- The pin joins the rod of a counterbalance cylinder to a fork in a robot's link arm. Fitters must be able to draw it when the cylinder is changed.
- Distances run inward from the fork's machined outer face, which is 80 mm across.
- Fork, ductile iron: bore 40 H7 through the outer cheek (0 to 46 mm) and into the inner cheek (116 to 147 mm), closed behind.
- The outer face has four M6 threads on a 58 mm circle.
- Between the cheeks: the rod eye's needle bearing, whose inner ring has a 40 mm bore and is centred at 88 mm, with loose spacers on both sides.
- Load: 43 kN across the pin in work, 55 kN at most. The bearing does the turning; the pin stands still.
- Open to the shop's dust; 500 needed a year.

Since the pin has to come out again, it is a sliding fit: a plain shank of 39.98 mm, ground, in the 40 H7 bores. It is 146 mm long and so fills the inner cheek's bore but for 1 mm.

Held at the middles of the two cheeks, 108 mm apart, the pin bends with about 1,430 N m at 55 kN. That gives 1,430,000 / 6,283 = 228 MPa, so I use tempered 42CrMo4.

A flange of 76 × 6 mm keeps the pin in place and from turning. Its four 6.6 mm holes match the threads in the fork. The screws carry none of the rod's pull, so M6 is enough. A pin that has rusted in can't be driven out, since the bore is closed behind, and a plain flange would give a puller no hold. So the pin has an M16 thread for a puller, 30 mm deep, in the middle of its outer end. The hole for it ends 32 mm in from the fork's face, well short of the bearing, where the pin bends most. Shank and flange are turned from one bar, the thread is tapped on the same lathe, and the four screw holes are drilled in a jig.

The part in build123d (millimetres):

```python
"""Rod pin. z = 0 is the fork's outer face: the shank runs inward along -z, and the flange lies on the +z side."""

import math
from collections import namedtuple
from build123d import *

DRAFT = 1.5
LEAD = 0.6  # lead-in chamfer
SEAL_LEAD = 20
PLAY = 0.04  # half of it comes off this pin, which slides into H7 bores
CLEARANCE = {3: 3.2, 4: 4.5, 5: 5.5, 6: 6.6, 8: 9, 10: 11, 12: 13.5, 16: 17.5, 24: 25}
Bearing = namedtuple("Bearing", "bore d w")
EYE_BEARING = Bearing(40, 62, 40)
ROD_PIN_X = 20
ROD_PIN_Z = 200
ROD_PIN_FACE = -368
ROD_PIN_L = 146
X = Vector(1, 0, 0)
Y = Vector(0, 1, 0)
DRILL_POINT, HSS_POINT = (0.5 / math.tan(math.radians(angle / 2)) for angle in (140, 118))
Holes = namedtuple("Holes", "face spots d depth through thread pitch thread_depth reamed point", defaults=(False, 0, 0, 0, False, DRILL_POINT))  # drilled from the face inward
Seat = namedtuple("Seat", "face d height fit spigot", defaults=(False, 0))  # a round cut that stands on the face, round a spigot if there is one
Groove = namedtuple("Groove", "face bore d height")
Keyway = namedtuple("Keyway", "face key")  # the face is the shaft's crown
Taper = namedtuple("Taper", "face start d angle", defaults=(SEAL_LEAD,))  # leads from the diameter start, on the face, onto a shaft or into a bore of d
Bolts = namedtuple("Bolts", "face spots size grip length")  # the face is the joint, and looks toward the heads
FLAT_CORNER = 10


def at(origin, way, x_dir=None):
    """The plane at origin that looks along way."""
    return Plane(origin, x_dir=x_dir or (Y if abs(Vector(way).X) > 0.9 else X), z_dir=way)


def polar(r, angle, x=0, y=0):
    return x + r * math.cos(math.radians(angle)), y + r * math.sin(math.radians(angle))


def ring(pcd, count, start=0.5):
    return [polar(pcd / 2, (k + start) * 360 / count) for k in range(count)]


def passing(bolts):
    """The holes that a set of screws goes through."""
    return Holes(bolts.face.offset(bolts.grip), bolts.spots, CLEARANCE[bolts.size], bolts.grip, True)


def outline(points):
    """A face through (u, v) corners; a third number rounds that corner."""
    face = Face(Wire.make_polygon([(p[0], p[1], 0) for p in points]))
    for u, v, *radius in points:
        if radius:
            face = face.fillet_2d(radius[0], [face.vertices().sort_by_distance((u, v, 0))[0]])
    return face if face.normal_at().Z > 0 else -face


def spun(points, plane=Plane.XY):
    """A solid of revolution through (radius, height) corners, about the plane's normal."""
    return Solid.revolve(plane.location * (Plane.XZ * outline(points)), 360, Axis(plane.origin, plane.z_dir))


def tube(d, bore, low, high, plane=Plane.XY):
    return spun([(bore / 2, low), (d / 2, low), (d / 2, high), (bore / 2, high)], plane)


def stepped(steps, start=0, lead=LEAD):
    """The outside of a turned piece from its (diameter, up to) steps, with both ends chamfered."""
    points = []
    for d, to in steps:
        points += [(d / 2, start), (d / 2, to)]
        start = to
    (r0, z0), (r1, z1) = points[0], points[-1]
    return [(r0 - lead, z0), (r0, z0 + abs(lead)), *points[1:-1], (r1, z1 - abs(lead)), (r1 - lead, z1)]


def turned(outside, inside=None, start=0):
    """Revolves a shaft or bush about z in the part that is being built."""
    bore = stepped(inside, start, -LEAD)[::-1] if inside else [(0, outside[-1][1]), (0, start)]
    revolve(Plane.XZ * outline(stepped(outside, start) + bore), Axis.Z)


def pad(plane, w, l, height, radius, draft=DRAFT):
    """A block with round corners that tapers from the plane."""
    less = 2 * abs(height) * math.tan(math.radians(draft))
    foot, top = (outline([(i * (w - k) / 2, j * (l - k) / 2, radius) for i, j in ((-1, -1), (1, -1), (1, 1), (-1, 1))]).outer_wire() for k in (0, less))
    return Solid.make_loft([plane * foot, plane.offset(height) * top], ruled=True)


def cuts(feature):
    """What a machined feature takes away."""
    f = feature
    if isinstance(f, Holes):
        r = f.d / 2
        mouth = [(f.thread / 2, 0), (f.thread / 2, -f.thread_depth)] if f.thread else [(r + LEAD, 0), (r, -LEAD)] if f.reamed else [(r, 0)]
        core = [] if f.thread and f.through else [(r, -f.thread_depth), (r, -f.depth)] if f.thread else [(r, -f.depth)]
        shape = [(0, 0), *mouth, *core, (0, -f.depth - (0 if f.through else f.point * f.d))]
        return [spun(shape, f.face.shift_origin(f.face.from_local_coords(spot))) for spot in f.spots]
    if isinstance(f, Seat):
        r, s = f.d / 2, f.spigot / 2
        wall = [(r, f.height - LEAD), (r + LEAD, f.height)] if f.fit and not s else [(r, f.height)]
        middle = [(s - LEAD, f.height), (s, f.height - LEAD)] if f.fit and s else [(s, f.height)]
        return [spun([(s, 0), (r, 0), *wall, *middle], f.face)]
    if isinstance(f, Groove):
        return [tube(f.d, 0, 0, f.height, f.face)]
    if isinstance(f, Taper):
        r = (f.d + math.copysign(1, f.d - f.start)) / 2
        return [spun([(f.start / 2, 0), (r, 0), (r, -abs(r - f.start / 2) / math.tan(math.radians(f.angle)))], f.face)]
    if isinstance(f, Keyway):
        with BuildSketch(mode=Mode.PRIVATE) as slot:
            SlotOverall(f.key.l, f.key.w)
        return [Solid.extrude(f.face.offset(-f.key.sunk) * slot.face(), f.face.z_dir * f.key.h)]
    return [pad(f.face, f.w, f.l, f.height, FLAT_CORNER, 0)]


def machine(features):
    """Cuts the named features, one after the other, from the part that is being built."""
    for group in features.values():
        add([cut for f in (group if isinstance(group, list) else [group]) for cut in cuts(f)], mode=Mode.SUBTRACT)


def facing(plane, z):
    """The plane at z along another one's normal, looking back."""
    return at(plane.offset(z).origin, -plane.z_dir, plane.x_dir)


ROD_PIN_AXIS = at((ROD_PIN_X, 0, ROD_PIN_Z), Y)
ROD_PIN_BOLTS = Bolts(facing(ROD_PIN_AXIS, ROD_PIN_FACE), ring(58, 4), 6, 6, 16)
Turning = namedtuple("Turning", "start outside inside cuts", defaults=(None, {}))  # steps of (diameter, up to z)
PULLER_THREAD = Holes(Plane.XY.offset(ROD_PIN_BOLTS.grip), [(0, 0)], 14, 35, thread=16, pitch=2, thread_depth=30)  # M16, to draw the pin by
ROD_PIN_SHAPE = Turning(-ROD_PIN_L, [(EYE_BEARING.bore - PLAY / 2, 0), (76, ROD_PIN_BOLTS.grip)], None, {"screws": passing(ROD_PIN_BOLTS._replace(face=Plane.XY)), "puller thread": PULLER_THREAD})
t = ROD_PIN_SHAPE

with BuildPart() as piece:
    turned(t.outside, t.inside, t.start)
    machine(t.cuts)

result = piece.part
```
